- Swinging gearbox arm of a robot vacuum's left drive wheel. Datum in mm: wheel axis (0, 0), gearcase cover's outer face z = 0.
- Motor at (0, 55.65): face z = 14.5, 10 pilot, two M2.5 at x = ±8, 29.2 across.
- Gear pins at y = 43.4, 30.4, 16: diameters 2, 2, 2.5, the upper 3 mm knurled 0.2 over size to grip; tops z = 13.7, 19.5, 27. Gears reach z = 22.1.
- Axle bush 4 × 8 × 4, outer end z = 28.8.
- Wheel: 71 across, from z = 22; hollow, 55 inside, with a 17 mm hair guard from z = 25.1.
- Cover meets it at z = 12.5; six 2.3 × 8 screws.
- Chassis pin 4 h8 at (19.5, 72.3), cheeks at z = 13.3 and 38.3.
- Spring loop, 6.4 inside, at (−14.6, 75.8, 36): 35 N toward 240° from x.
- Drop switch needs a 1 mm radius nose at (−27.4, 73.1, 20.9).
- Motor leads: 2.5 × 1 cable tie.
- Wheel load 16 N; damp, hair, grease.
- 200,000 a year.

One piece has to hold motor, pins, bush and pivot in line, in damp rooms. ABS, injection moulded, keeps the gear centres where nylon would swell.

Walls are 2 mm and the deck 1.8 mm, drafted both ways from the deck's plane. A hood lifts the deck over the last gears into the hollow wheel, and a boss there carries the bush. Eight crush ribs grip the bush, taking up moulding scatter without splitting the boss. A ring, 21 mm across, overlaps the wheel's guard against hair.

The pivot boss is 24.35 mm long and tied to the motor collar by three ribs. Its hole is cored with a 3.6 mm waist and reamed to 4.08 mm, so the pin bears along its whole length.

The spring's horn is 3 mm thick with rounded edges, so the closed loop passes over its barb. The parting steps up beneath it at 3 degrees, so the mould halves don't rub. The switch finger is 3.4 mm thick. A side core opens the tie's slot.

CAD program (FreeCAD, mm):

```python
"""Left housing."""

import math
import FreeCAD as App
import Part
from FreeCAD import Vector

DRAFT, FINE_DRAFT = 1.0, 0.6  # short walls; tall walls, ribs and bores
SHUT_OFF, SHUT_OFF_LAND = 3, 1.2  # the lean of steps in the parting, and the level steel round the finger's top
WALL, FLOOR, RIB = 2.0, 1.8, 1.1
LEAD_IN, ROOT_R = 0.3, 0.5
SEAT_PLAY, CRUSH, CRUSH_RIB_R = 0.05, 0.1, 0.3  # on the diameter: a cored seat is held to 0.05 and is loose, its crush ribs are tight
STAGES = [(0.5, 12, 37, 3, 0.1), (0.5, 13, 39, 3, 0.13), (0.6, 13, 35, 4, 0.1), (0.8, 12, 28, 6, 0.13)]
FLOOR_GAP, PLANE_GAP, END_PLAY = 0.7, 1, 0.2  # end play at each face: overlapping wheels stay 0.6 apart
HUB_STEP = 0.2
CENTRES = [m * (z1 + z2) / 2 for m, z1, z2, _, _ in STAGES]
MOTOR_Y, *PIN_Y = [sum(CENTRES[k:]) for k in range(4)]
PLANE_Z = [FLOOR + FLOOR_GAP + PLANE_GAP * k + sum(stage[3] for stage in STAGES[:k]) for k in range(4)]  # each wheel's underside
GEAR_HEAD = [PLANE_Z[k] + STAGES[k][3] + 2 * END_PLAY + HUB_STEP for k in range(1, 4)]
PINS = [(2, 12, 1.7), (2, 16, 3.5), (2.5, 20, 7)]  # diameter, length, height of the plain lower end
SEAM_Z, LIP_H, LIP_W, SEAM_PLAY, COVER_INSET = 12.5, 1, 0.9, 0.15, 0.1
DECK_Z = 19.2
DECK_TOP = DECK_Z + FLOOR
HOOD = [(0, 0, 12.6), (0, PIN_Y[2], 7.4)]  # the last stage's room, which rises into the hollow wheel
HOOD_Z = GEAR_HEAD[2] + END_PLAY
HOOD_TOP = HOOD_Z + FLOOR
COLLAR_R, WELL_R, LOW_COLLAR_R = 17.4, 15.2, 16.2
TAIL_R, SCREW_EDGE, HEAD_SCREW_R = 19.5, 4.2, 12.4
SIDE_SCREWS = [(-16.6, 27), (17.6, 24.5)]
CASE = [(0, MOTOR_Y, COLLAR_R), (*SIDE_SCREWS[0], SCREW_EDGE), (0, 0, TAIL_R), (*SIDE_SCREWS[1], SCREW_EDGE), (32.8, 42, -18)]
SCREW_L = 8
SCREW_PILOT = 1.75
POST_D = 5.2
HEAD_POST_Z = 6.5
PIN_BOSS_WALL = 1.4
COLLAR_TOP, COLLAR_FROM, COLLAR_TO = 44, -10, 158  # the tall part, in degrees about the motor
NECK_TOP, NOTCH_W = 30, 3.4
NECK_WALL = [(12.3, 33), (14.3, 53)]  # inner face of the tall wall on the pivot side
NECK_RIM = [(-16.6, 50), (-19, 30)]  # inner face of the low rim on the horn side
RIM_STEP, RIM_STEP_Z = [(-22, 44), (-12, 44), (-12, 53), (-22, 53)], 25  # the low rim drops beside the motor
POCKET_X = 4.5
NECK_END, NECK_END_D, NECK_END_R = (18.2, 31.6), 10, 4  # blunts the edge where the side wall meets the wheel's room
TIE_X, TIE_Z, TIE_SLOT_W, TIE_SLOT_H, TIE_BAR = -3, 27.5, 1.8, 3.6, 1.8
TIE_SLOT_Y = MOTOR_Y + COLLAR_R + TIE_SLOT_W / 2
TIE_BAR_Y = TIE_SLOT_Y + (TIE_SLOT_W + TIE_BAR) / 2
FENDER_R, FENDER_IN, FENDER_TOP, FENDER_END_R = 39.7, 37.6, 38, 3
FENDER_FROM, FENDER_TO, LIP_FROM, LIP_TO = 70, 145, 200, 233
RUB_BEADS, RUB_BEAD_R, RUB_BEAD_H = (134.5, 209.5), 1.2, 0.6  # one across the edge of each arc
PLATE_EDGE, PLATE_RIBS = 32, (140, 201.5, 211.5, 221.5, 231.5)  # the plate behind the wheel
PLATE_RIB_T, PLATE_RIB_H, PLATE_RIB_END = 1.3, 5.4, 2.5  # the ribs fall from the gearcase to the rim
PIVOT_REACH, PIVOT_ANGLE = 25.6, 40.5
PIVOT_D, PIVOT_BORE, PIVOT_TOP = 7.4, 4.08, 38  # for the host's 4 mm h8 pin; reamed straight through, H8
PIVOT_CORE = 3.6  # the moulded hole's waist, which the reamer takes away
PIVOT_FOOT = SEAM_Z + LIP_H + SEAM_PLAY
BRACKET_Z, BRACKET_TOP, BRACKET_WEB_Z = 14, 37, 24
BRACKET = [(14, 6.8), (PIVOT_REACH, 3.2)]  # along, half width
BRACKET_POCKET = [(17.5, 0.55), (21.8, 0.55), (22.5, 2.8), (16.9, 4.55)]
HORN_Z, HORN_T, HORN_RIM, HORN_EDGE_R, BARB_EDGE_R = 36, 3, 1.6, 0.9, 0.6  # rounded about the spring's plane, so that a closed loop of 6.4 inside goes on
HORN = [(-17, 74.8, 2.2), (-10.4, 64.8, 2), (-6.6, 68, 2)]
BARB = [(-15.4, 78.1, 0.7), (-17.4, 75.4, 1.3), (-16, 75.2, 1)]
HORN_RIB, HORN_RIB_Z = [(-13, 71, 0.7), (-9, 67, 0.7)], 29  # under the horn
FINGER = [(-27.4, 73.1, 1), (-24.8, 64.3, -5), (-16.2, 58.5, 1), (-14.3, 63.2, 1), (-21.1, 73.4, 1)]
FINGER_T = 3.4  # stands on the deck's plane, clear of the spring's coil
TYRE_W = 16
TYRE_Z = 22
DISC_CROWN = 1
HAIR_RING_D, HAIR_RING_H = 21, 3.5  # overlaps the wheel's guard
INSERT_L = 8
WHEEL_TOP = TYRE_Z + TYRE_W + DISC_CROWN
INSERT_Z = WHEEL_TOP - INSERT_L
AXLE_D = 4
FLANGE_T = 1.2
FLANGE_Z = INSERT_Z - FLANGE_T
WASHER_T = 0.8
BUSH_L = 4
BUSH_WALL = 1.7
BUSH_TOP = FLANGE_Z - WASHER_T - END_PLAY
MOTOR_Z = SEAM_Z + WALL
MOTOR_PILOT = 10
MOTOR_SCREW_X = 8
MOTOR_SCREW_D = 2.5
UP = Vector(0, 0, 1)


def polar(r, angle, about=(0, 0)):
    return (about[0] + r * math.cos(math.radians(angle)), about[1] + r * math.sin(math.radians(angle)))


MOTOR = (0, MOTOR_Y)
PIVOT = polar(PIVOT_REACH, PIVOT_ANGLE, MOTOR)
COVER_SCREWS = ([(at, SEAM_Z) for at in SIDE_SCREWS]
                + [(polar(TAIL_R - SCREW_EDGE, a), SEAM_Z) for a in (230, 310)]
                + [(polar(HEAD_SCREW_R, a, MOTOR), HEAD_POST_Z) for a in (50, 130)])


def wrap(discs, z, grow=0.0):
    """An outline drawn tight round discs (x, y, r), anticlockwise; a negative r is a hollow."""
    outs = []  # the direction each straight side faces
    for (xa, ya, ra), (xb, yb, rb) in zip(discs, discs[1:] + discs[:1]):
        lean = math.acos((ra - rb) / math.hypot(xb - xa, yb - ya))
        outs.append(math.degrees(math.atan2(yb - ya, xb - xa) - lean))
    arcs = []
    for k, (x, y, r) in enumerate(discs):
        turn = (outs[k] - outs[k - 1]) % 360
        if r < 0:
            turn -= 360
        arcs.append([Vector(*polar(r + grow, outs[k - 1] + turn * t, (x, y)), z) for t in (0, 0.5, 1)])
    edges = []
    for arc, following in zip(arcs, arcs[1:] + arcs[:1]):
        edges.append(Part.Arc(*arc).toShape())
        edges.append(Part.LineSegment(arc[2], following[0]).toShape())
    return Part.Wire(edges)


def grown(points, grow):
    """The corners of an anticlockwise polygon after its sides have moved out by grow."""
    corners = []
    for a, b, c in zip(points[-1:] + points[:-1], points, points[1:] + points[:1]):
        u = Vector(b[1] - a[1], a[0] - b[0], 0).normalize()
        v = Vector(c[1] - b[1], b[0] - c[0], 0).normalize()
        step = (u + v) * (grow / (1 + u.dot(v)))
        corners.append((b[0] + step.x, b[1] + step.y))
    return corners


def cornered(points, z, grow=0.0):
    corners = [Vector(x, y, z) for x, y in grown(points, grow)]
    return Part.makePolygon(corners + corners[:1])


def rounded(points, radius):
    """The discs that round a polygon's corners."""
    return [(x, y, radius) for x, y in grown(points, -radius)]


def round_end(prism, z, radius):
    if not radius:
        return prism
    return prism.makeFillet(radius, [e for e in prism.Edges if all(abs(v.Z - z) < 1e-5 for v in e.Vertexes)])


def drafted(outline, z, to_z, angle=FINE_DRAFT, grow=0.0, corner=0.0):
    """Extrudes a level outline of discs or points up or down to to_z, narrowing on the way; corner rounds the far edge."""
    draw = wrap if len(outline[0]) == 3 else cornered
    far = grow - abs(to_z - z) * math.tan(math.radians(angle))
    prism = Part.makeLoft([draw(outline, z, grow), draw(outline, to_z, far)], True, True)
    return round_end(prism, to_z, corner)


def drafted_disc(at, d, z, to_z, angle=FINE_DRAFT, corner=0.0):
    rise = abs(to_z - z)
    far_r = d / 2 - rise * math.tan(math.radians(angle))
    cone = Part.makeCone(d / 2, far_r, rise, Vector(*at, z), Vector(0, 0, to_z - z))
    return round_end(cone, to_z, corner)


def turned(points, at=(0, 0)):
    """Revolves a section (r, z) about the upright axis through at."""
    section = [Vector(at[0] + r, at[1], z) for r, z in points]
    return Part.Face(Part.makePolygon(section + section[:1])).revolve(Vector(*at, 0), UP, 360)


def boss(at, d, tip_z, root_z):
    """A round boss or core pin, d across at its tip, that widens toward its root."""
    return drafted_disc(at, d, tip_z, root_z, -FINE_DRAFT)


def seat(at, d, mouth_z, floor_z, angle=0.0):
    """A hole with a lead-in at its mouth; one that grips has no draft."""
    inward = math.copysign(LEAD_IN, floor_z - mouth_z)
    mouth = d / 2 + abs(floor_z - mouth_z) * math.tan(math.radians(angle))
    return turned([(0, mouth_z), (mouth + LEAD_IN, mouth_z), (mouth, mouth_z + inward), (d / 2, floor_z), (0, floor_z)], at)


def crush_ribs(at, d, mouth_z, floor_z, ribs):
    """Straight ribs in a drafted seat: they crush, and take up the moulding's scatter without splitting the boss."""
    nose, full = (mouth_z + math.copysign(depth, floor_z - mouth_z) for depth in (LEAD_IN, 2 * LEAD_IN))
    section = [(0, nose), (CRUSH_RIB_R / 3, nose), (CRUSH_RIB_R, full), (CRUSH_RIB_R, floor_z), (0, floor_z)]
    return [turned(section, polar((d - CRUSH) / 2 + CRUSH_RIB_R, k * 360 / ribs, at)) for k in range(ribs)]


def plate_ribs():
    """Gussets that carry the fender's plate and lip"""
    root, end = DECK_Z - PLATE_RIB_H, DECK_Z - PLATE_RIB_END
    ribs = []
    for angle in PLATE_RIBS:
        plan = [(*polar(r, angle), PLATE_RIB_T / 2) for r in (TAIL_R - WALL, FENDER_R - 1)]
        ribs.append(drafted(plan, DECK_Z, root, DRAFT))
    below = turned([(TAIL_R + 5, root), (FENDER_R, end), (FENDER_R, root - 1), (TAIL_R + 5, root - 1)])
    return [rib.cut(below) for rib in ribs]


def fender_blank():
    """The fender before the wheel's room is cut: two arcs on a plate with a straight edge."""
    middle, half = (FENDER_TO + LIP_FROM) / 2, (LIP_FROM - FENDER_TO) / 2
    chord, gap = polar(FENDER_R, half)
    # a round blank, trimmed by the two ends and the straight edge
    edge = FENDER_R * math.cos(math.radians(half - 1))
    trim = [(0, 0), polar(2 * FENDER_R, FENDER_FROM)]
    trim += [polar(edge / math.cos(math.radians(middle - a)), a) for a in (FENDER_FROM + 40, LIP_TO)]
    fender = drafted_disc((0, 0), 2 * FENDER_R, DECK_Z, FENDER_TOP).common(drafted(trim, DECK_Z, FENDER_TOP))
    opening = [(chord - 8, -gap), (chord + 8, -gap), (chord + 8, gap), (chord - 8, gap)]
    fender = fender.cut(drafted(opening, FENDER_TOP, DECK_TOP, 2).rotated(Vector(), UP, middle))
    rim = [e for e in fender.Edges
           if isinstance(e.Curve, Part.Line) and all(abs(v.Z - FENDER_TOP) < 1e-5 for v in e.Vertexes)]
    ends = []
    for a in (FENDER_TO, LIP_FROM, LIP_TO):
        tip = Part.Vertex(*polar(FENDER_IN, a), FENDER_TOP)
        ends.append(min(rim, key=lambda e: e.distToShape(tip)[0]))
    fender = fender.makeFillet(FENDER_END_R, ends)
    relief = [(PLATE_EDGE, 5 - gap), (chord + 2, -gap), (chord + 2, gap), (PLATE_EDGE, gap - 5)]
    fender = fender.cut(drafted(relief, DECK_TOP, DECK_Z, DRAFT).rotated(Vector(), UP, middle))
    beads = []
    for angle in RUB_BEADS:
        start = Vector(*polar(FENDER_R - 0.25, angle), FENDER_TOP + RUB_BEAD_H - RUB_BEAD_R)
        beads.append(Part.makeCylinder(RUB_BEAD_R, 2 * WALL, start, Vector(*polar(-1, angle), 0)))
    return fender.fuse(beads).removeSplitter()


def pivot_bracket():
    """Three ribs and a web from the collar to the cored pivot boss, along x from the motor's axis."""
    at = (PIVOT_REACH, 0)
    plan = [(u, -v) for u, v in BRACKET] + BRACKET[::-1]
    solids = []
    for rib_end, boss_end in ((BRACKET_TOP, PIVOT_TOP), (BRACKET_Z, PIVOT_FOOT)):
        solids.append(drafted(plan, DECK_Z, rib_end))
        solids.append(drafted_disc(at, PIVOT_D, DECK_Z, boss_end))
    bracket = solids[0].fuse(solids[1:]).removeSplitter()
    for mouth, floor in ((BRACKET_TOP, BRACKET_WEB_Z + FLOOR), (BRACKET_Z, BRACKET_WEB_Z)):
        for pocket in (BRACKET_POCKET, [(u, -v) for u, v in BRACKET_POCKET[::-1]]):
            bracket = bracket.cut(drafted(rounded(pocket, 0.7), mouth, floor))
    for mouth in (PIVOT_TOP, PIVOT_FOOT):
        bracket = bracket.cut(boss(at, PIVOT_CORE, BRACKET_WEB_Z, mouth))
        inner = mouth + math.copysign(1, BRACKET_WEB_Z - mouth)
        bracket = bracket.cut(drafted_disc(at, PIVOT_BORE + 2 * LEAD_IN, mouth, inner, 45))
    return bracket


def spring_horn():
    """A rimmed horn with rounded edges; the loop of the host's spring hooks over its barb."""
    top, under = HORN_Z + HORN_T / 2, HORN_Z - HORN_T / 2
    solids = [drafted(HORN, HORN_Z, face, DRAFT, corner=HORN_EDGE_R) for face in (top, under)]
    solids += [drafted(BARB, HORN_Z, face, DRAFT, corner=BARB_EDGE_R) for face in (top - ROOT_R, under + ROOT_R)]
    horn = solids[0].fuse(solids[1:]).removeSplitter()
    horn = horn.cut(drafted(HORN, top, under + FLOOR, DRAFT, -HORN_RIM))
    return horn.fuse(drafted(HORN_RIB, under, HORN_RIB_Z, DRAFT)).removeSplitter()


def under_horn():
    """The room from the horn's widest line and the finger's top, widening down to the deck."""
    room = drafted(HORN, HORN_Z, DECK_Z, -SHUT_OFF)
    room = room.fuse(drafted(BARB, HORN_Z, DECK_Z, -SHUT_OFF))
    room = room.fuse(drafted(FINGER, DECK_Z + FINGER_T, DECK_Z, -SHUT_OFF, SHUT_OFF_LAND))
    return room.removeSplitter()


def horn_buttress():
    """A low pad on the collar under the horn and beside the finger, drafted toward the deck"""
    return under_horn().common(boss(MOTOR, 2 * COLLAR_R + 0.6, DECK_Z, HORN_Z))


def tie_slot(length=2 * TIE_BAR):
    """The side core that pierces the tie's lug"""
    h, w = TIE_SLOT_H / 2, TIE_SLOT_W / 2
    core = drafted(rounded([(-h, -w), (h, -w), (h, w), (-h, w)], ROOT_R), 0, length, -DRAFT)
    core.Placement = App.Placement(Vector(TIE_X + TIE_BAR, TIE_SLOT_Y, TIE_Z), App.Rotation(Vector(0, 1, 0), -90))
    return core


def housing_moulding():
    """The left housing before its pivot is reamed."""
    # arm, drafted both ways from the deck, with the spigot that enters the cover
    lip_z = SEAM_Z + LIP_H + SEAM_PLAY
    housing = drafted(CASE, DECK_Z, COLLAR_TOP)
    housing = housing.fuse(drafted(CASE, DECK_Z, lip_z, DRAFT))
    housing = housing.fuse(drafted(CASE, lip_z, SEAM_Z, DRAFT, -COVER_INSET - LIP_W - SEAM_PLAY))
    housing = housing.fuse(plate_ribs()).removeSplitter()
    # gear room, and the motor well that sinks into it
    housing = housing.cut(drafted(CASE, SEAM_Z, DECK_Z, DRAFT, -WALL, ROOT_R))
    inside = Part.Face(wrap(CASE, SEAM_Z, -0.75 * WALL)).extrude(Vector(0, 0, DECK_Z - SEAM_Z))
    well = boss(MOTOR, 2 * (WELL_R + 1.5), SEAM_Z, DECK_Z).common(inside)
    housing = housing.fuse(well).removeSplitter()
    # steps down from the tall collar to the side wall and to the neck
    beyond_collar = [MOTOR, polar(40, COLLAR_TO, MOTOR), (-40, -30)]
    housing = housing.cut(drafted([*beyond_collar, (40, -30), polar(40, COLLAR_FROM, MOTOR)], COLLAR_TOP, FENDER_TOP))
    housing = housing.cut(drafted([*beyond_collar, *NECK_WALL], COLLAR_TOP, NECK_TOP))
    # pockets on both sides of the low collar, and its notch
    pockets = drafted(RIM_STEP, NECK_TOP, RIM_STEP_Z, DRAFT)
    for side, (a, b) in ((1, NECK_WALL), (-1, NECK_RIM)):
        pockets = pockets.fuse(drafted([a, b, (side * POCKET_X, b[1]), (side * POCKET_X, a[1])], COLLAR_TOP, DECK_TOP))
    pockets = pockets.cut(boss(MOTOR, 2 * LOW_COLLAR_R - 0.3, COLLAR_TOP, DECK_TOP))
    housing = housing.cut(pockets)
    x, near, far = NOTCH_W / 2, MOTOR_Y - WELL_R - WALL, MOTOR_Y - WELL_R + WALL
    housing = housing.cut(drafted([(-x, near), (x, near), (x, far), (-x, far)], NECK_TOP, DECK_TOP)).removeSplitter()
    # fender, pivot bracket, horn, switch finger and tie lug
    tie_lug = [(TIE_X, y, TIE_BAR / 2) for y in (MOTOR_Y + WELL_R, TIE_BAR_Y)]
    for part in (fender_blank(),
                 pivot_bracket().rotated(Vector(), UP, PIVOT_ANGLE).translated(Vector(*MOTOR, 0)),
                 spring_horn(),
                 horn_buttress(),
                 drafted(FINGER, DECK_Z + FINGER_T, DECK_Z, DRAFT),
                 drafted(tie_lug, DECK_Z, TIE_Z + TIE_SLOT_H / 2 + WALL)):
        housing = housing.fuse(part).removeSplitter()
    # room for wheel and motor
    housing = housing.cut(drafted_disc((0, 0), 2 * FENDER_IN, COLLAR_TOP, DECK_TOP, corner=ROOT_R))
    housing = housing.cut(drafted_disc(MOTOR, 2 * WELL_R, COLLAR_TOP, MOTOR_Z, corner=ROOT_R))
    housing = housing.cut(drafted_disc(NECK_END, NECK_END_D, FENDER_TOP, DECK_TOP, DRAFT, NECK_END_R))
    housing = housing.cut(tie_slot())
    housing = housing.cut(seat(MOTOR, MOTOR_PILOT + 0.1, MOTOR_Z, SEAM_Z))
    for x in (-MOTOR_SCREW_X, MOTOR_SCREW_X):
        housing = housing.cut(Part.makeCylinder((MOTOR_SCREW_D + 0.3) / 2, WALL, Vector(x, MOTOR_Y, SEAM_Z)))
    housing = housing.removeSplitter()
    # hood over the last stage, bearing boss and hair ring, inside the hollow wheel
    housing = housing.fuse(drafted(HOOD, DECK_TOP, HOOD_TOP, DRAFT, FLOOR, 3 * ROOT_R)).removeSplitter()
    housing = housing.cut(drafted(HOOD, DECK_Z, HOOD_Z, DRAFT, corner=ROOT_R))
    housing = housing.fuse(boss((0, 0), 2 * (AXLE_D + BUSH_WALL), BUSH_TOP, HOOD_TOP))
    ring, crest = HAIR_RING_D / 2, HOOD_TOP + HAIR_RING_H
    housing = housing.fuse(turned([(ring - RIB - 0.1, HOOD_TOP), (ring + 0.1, HOOD_TOP), (ring, crest), (ring - RIB, crest)]))
    housing = housing.cut(seat((0, 0), 2 * AXLE_D + SEAT_PLAY, BUSH_TOP, BUSH_TOP - BUSH_L, FINE_DRAFT))
    housing = housing.fuse(crush_ribs((0, 0), 2 * AXLE_D, BUSH_TOP, BUSH_TOP - BUSH_L, ribs=8)).removeSplitter()
    housing = housing.cut(boss((0, 0), 2 * AXLE_D - 1.6, BUSH_TOP - BUSH_L, HOOD_Z))
    # seats of the gear pins, under the motor, the deck and the hood
    for y, head, ceiling, (d, length, z) in zip(PIN_Y, GEAR_HEAD, (SEAM_Z, DECK_Z, HOOD_Z), PINS):
        if ceiling == HOOD_Z:
            pin_boss = boss((0, y), d + 2 * PIN_BOSS_WALL, z + length + PIN_BOSS_WALL, HOOD_TOP)
        else:
            pin_boss = boss((0, y), d + 2 * PIN_BOSS_WALL, head + END_PLAY, ceiling)
        housing = housing.fuse(pin_boss).removeSplitter()
        housing = housing.cut(seat((0, y), d, head + END_PLAY, z + length))
    # screw posts
    for at, z in COVER_SCREWS:
        housing = housing.fuse(boss(at, POST_D, z, DECK_Z if z == SEAM_Z else SEAM_Z)).removeSplitter()
        housing = housing.cut(seat(at, SCREW_PILOT, z, z - FLOOR + SCREW_L + 0.6, FINE_DRAFT))
    return housing


def make_left_housing():
    reamer = Part.makeCylinder(PIVOT_BORE / 2, COLLAR_TOP, Vector(*PIVOT, 0))
    return housing_moulding().cut(reamer).removeSplitter()


result = make_left_housing()
Part.show(result)
```
